This block holds 57 spring contacts under a chip and is the face the chip lands on, with up to 20 N. Datum: centre of the board's top face, z up, mm.

- Seat at z 9.4; the block rests on the base at z 2.5.
- It sits in the base's well, which at the floor spans x ±10.1 for y -7.35 to 8.2, x ±7.9 for y -9.15 to 9.8, and x ±5.75 on to y -10.05, with a round keyway, 2.2 across, at (0, -9.55). The floor has 1.6 holes over the board's locating holes.
- Contacts: 14 a side at 0.5 pitch, tips 3.8 from centre, and one central at 45°. Each is 0.15 thick; its spring runs from 0.16 inside the tip to 4.5 outside, z 5.5 to 8.25. Tips are 0.22 long and need 0.36.
- A retainer, a cross of 16.5 x 7.94 arms, closes the underside from z 2.5 to 5.5.
- Screws 1.6 rise to z 6.4 at (±5.6, ±7).
- Board: 1.6 thick, locating holes 1.5 at (±8.25, -5.2); tails reach z -2.2.
- A removable frame sits on top. Its 1.32 pegs enter at (-5.6, -7) and (5.6, 7); its ledges at (±8.25, ±6.25), z 10.1, need holding down. An index notch, 1.2 wide at y 3.55, runs in from its left edge to x -8.2.

Tails are soldered afterwards. Make 10,000 yearly.

Walls between contacts are only 0.22 mm thick just above the slots' flared mouths, and soldering heat arrives through the tails. PEEK fills such walls and stands the heat. The block is precision moulded over a pack of ground blades.

Each contact has its own slot, flared to 0.4 at the mouth for loading and narrowing to a 0.19 x 0.36 opening. Full-height walls would be thin fins, so the ribs stand only 0.7 high, along the roof and up both ends of the slot. Between them the springs are 0.35 apart in air. The roof is 1.1 thick and carries the chip's load.

Two 1.44 pegs reach z -2.9, so they find the board 0.7 before the tails do. The screw bosses have 1.3 pilot holes; the upper ends of two of them grip the frame's pegs, which centres it on the openings.

Four snap hooks hold the frame. Each post is 0.65 thick and 4.35 long and bends 0.33: 1.5 × 0.65 × 0.33/4.35² = 1.7 % strain.

The model, in CadQuery:

```python
"""Guide plate."""

import cadquery as cq

DRAFT = 0.5
SIDES = (0, 90, 180, 270)  # front, right, rear, left
PITCH = 0.5
PADS = 14
PAD_ROW = 3.8
PEGS = [(-8.25, -5.2), (8.25, -5.2)]
WELL_Z = 2.5
SCREW_X = 5.6
SCREW_Y = 7
SCREW_D = 1.6
SEAT_Z, OPENING, SPARE, OPENING_ROWS, CENTRE_D = 9.4, 0.36, 0.22, range(4, 21, 2), 0.8
TONGUE_X, TONGUE_Y, KEY_Y, KEY_R = 5.65, -10, -9.55, 1
WALL, FLANGE_T, ARM_W, BANK_W, BANK_L, CORE_W = 1.1, 1.2, 4.9, 4, 8.35, 5.6
RIB_Z = 5.55
PILOT_D = 1.3
CLIP_ROOT = 5.8
PEG_D = 1.44
PEG_Z = -2.9
SLOT_MOUTH = 0.4
SLOT_W = 0.28
OPENING_W = 0.19
RIB_H = 0.7
FUNNEL_Z = 3.1
FRAME_X, FRAME_Y, FRAME_CORNER, FRAME_TOP = 9.7, 9.1, 2.55, 11
LEAD_IN = 30
INDEX_Y = 3.55
CLIP_X = 8.25
CLIP_Y = 5.85
CLIP_Z = 10.15
REACH = 4.5


def spans(size):
    """One size is a half width; two limits give a mirrored pair."""
    return [size, (-size[1], -size[0])] if isinstance(size, tuple) else [(-size, size)]


def level(z):
    return cq.Workplane("XY", origin=(0, 0, z))


def block(x, y, z, angle=DRAFT):
    """A rectangular boss or pocket, symmetric in x, drafted so that it narrows from z[0] to z[1]."""
    y0, y1 = spans(y)[0]
    x0, x1 = spans(x)[0]
    centres = [((a + b) / 2, (y0 + y1) / 2) for a, b in spans(x)]
    return level(z[0]).pushPoints(centres).rect(x1 - x0, y1 - y0).extrude(z[1] - z[0], taper=angle)


def rounds(places, d, z):
    """Upright pegs or holes from z[0] up to z[1]."""
    return level(z[0]).pushPoints(places).circle(d / 2).extrude(z[1] - z[0])


def corners(x, y):
    return [(-x, -y), (x, -y), (x, y), (-x, y)]


def row(count, pitch):
    return [(n - (count - 1) / 2) * pitch for n in range(count)]


def turn(angle):
    return cq.Location((0, 0, 0), (0, 0, 1), angle)


def ring(count):
    """Pads of a chip with `count` a side, anticlockwise from the front left; each x axis points outward."""
    y = (PADS - count) * PITCH / 2 - PAD_ROW
    return [turn(side) * cq.Location((x, y, 0), (0, 0, 1), -90) for side in SIDES for x in row(count, PITCH)]


CONTACTS = ring(PADS) + [turn(45)]  # the last meets the exposed pad
SCREWS = corners(SCREW_X, SCREW_Y)
CLIP_WINDOWS = [((CLIP_X - 0.8, FRAME_X + 1), y, (WELL_Z, CLIP_Z)) for y in spans((CLIP_Y + 0.3, FRAME_Y))]
GATE_ROOM = (1.5, (-BANK_L - 0.5, 0), (WELL_Z, WELL_Z + 1.7))  # takes the vestige of the retainer's gate
ROOF_Z, FOOT_IN = SEAT_Z - WALL, 0.02 - OPENING / 2


def frame_outline():
    return cq.Sketch().rect(2 * FRAME_X, 2 * FRAME_Y).vertices().chamfer(FRAME_CORNER)


def centre_cores():  # two pockets beside the rib that carries the centre contact
    return (
        cq.Sketch()
        .rect(CORE_W, CORE_W)
        .rect(2 * CORE_W, 1.6, angle=45, mode="s")
        .vertices()
        .chamfer(0.5)
    )


def contact_slot():  # narrows without a step from its flared mouth to the tip's opening
    side = [(SLOT_MOUTH / 2, RIB_Z), (SLOT_W / 2, RIB_Z + 0.2), (OPENING_W / 2, SEAT_Z)]
    roof = cq.Workplane("XY", origin=(OPENING / 2, 0, ROOF_Z)).box(REACH, PITCH, WALL, centered=(False, True, False))
    return (
        cq.Workplane("YZ", origin=(-OPENING / 2, 0, 0))
        .polyline(side + [(-y, z) for y, z in side[::-1]])
        .close()
        .extrude(OPENING / 2 + REACH + 0.02)
        .cut(roof)
    )


slot, cores = contact_slot(), centre_cores()
guide = level(WELL_Z).placeSketch(frame_outline()).extrude(FLANGE_T, taper=DRAFT)

# a cross-shaped roof over the four banks of contacts, with tongue, key and screw bosses
guide = (
    guide.union(block(FRAME_X, ARM_W, (WELL_Z, SEAT_Z)))
    .union(block(ARM_W, FRAME_Y, (WELL_Z, SEAT_Z)))
    .union(block(TONGUE_X, (TONGUE_Y, -BANK_L), (WELL_Z, SEAT_Z)))
    .union(level(WELL_Z).center(0, KEY_Y).circle(KEY_R).extrude(SEAT_Z - WELL_Z, taper=DRAFT))
    .union(level(WELL_Z).pushPoints(SCREWS).circle(SCREW_D).extrude(SEAT_Z - WELL_Z, taper=DRAFT))
)

# key in the frame's index notch
index_key = cq.Workplane("XY", origin=(0.7 - FRAME_X, INDEX_Y, SEAT_Z)).box(1.1, 0.9, 0.9, centered=(True, True, False))
guide = guide.union(index_key)

# snap hooks for the frame: root, post, undercut and lead-in
for y in spans((BANK_W, CLIP_Y)):
    guide = guide.union(block((CLIP_X - 0.7, CLIP_X + 0.7), y, (WELL_Z, CLIP_ROOT)))
for y in spans((CLIP_Y - 0.35, CLIP_Y + 0.8)):
    guide = guide.union(block((CLIP_X - 0.55, CLIP_X + 0.55), y, (WELL_Z, FRAME_TOP - 0.1)))
for way, window in zip((1, -1), CLIP_WINDOWS):
    bevel = (
        cq.Workplane("YZ")
        .polyline([(way * (CLIP_Y + 0.2), FRAME_TOP), (way * (CLIP_Y + 0.85), FRAME_TOP), (way * (CLIP_Y + 0.85), CLIP_Z)])
        .close()
        .extrude(FRAME_X, both=True)
    )
    guide = guide.cut(block(*window)).cut(bevel)

# room for the retainer with its lead-in, coring, and two pegs that enter the board ahead of the tails
for x, y in ((BANK_L, BANK_W), (BANK_W, BANK_L)):
    guide = guide.cut(block(x, y, (WELL_Z, RIB_Z)))
    guide = guide.cut(block(x + 0.15, y + 0.15, (WELL_Z, FUNNEL_Z), LEAD_IN))
guide = (
    guide.cut(block(*GATE_ROOM))
    .cut(level(RIB_Z).placeSketch(cores).extrude(ROOF_Z - RIB_Z, taper=DRAFT))
    .union(rounds(PEGS, PEG_D, (PEG_Z, WELL_Z)))
    .edges("<Z")
    .chamfer(0.25)
    .cut(rounds(SCREWS, PILOT_D, (WELL_Z, SEAT_Z)))
    .cut(rounds([(0, 0)], CENTRE_D, (SEAT_Z - 0.3, SEAT_Z)))
)

# each contact has a slot of its own; ribs part it from its neighbours up both ends and along the roof
guide = guide.cut(cq.Workplane("XY").pushPoints(CONTACTS).eachpoint(lambda place: slot.val().moved(place)))
guide = guide.cut(
    level(RIB_Z)
    .polarArray(PAD_ROW + (FOOT_IN + REACH) / 2, 0, 360, len(SIDES))
    .rect(REACH - FOOT_IN - 2 * RIB_H, PADS * PITCH)
    .extrude(ROOF_Z - RIB_H - RIB_Z, taper=DRAFT)
)

# the unused places of the grid stay blind
guide = guide.cut(
    level(SEAT_Z - 0.25)
    .pushPoints([place for count in OPENING_ROWS if count != PADS for place in ring(count)])
    .box(SPARE, SPARE, WALL, centered=(True, True, False), combine=False)
)

result = guide
```
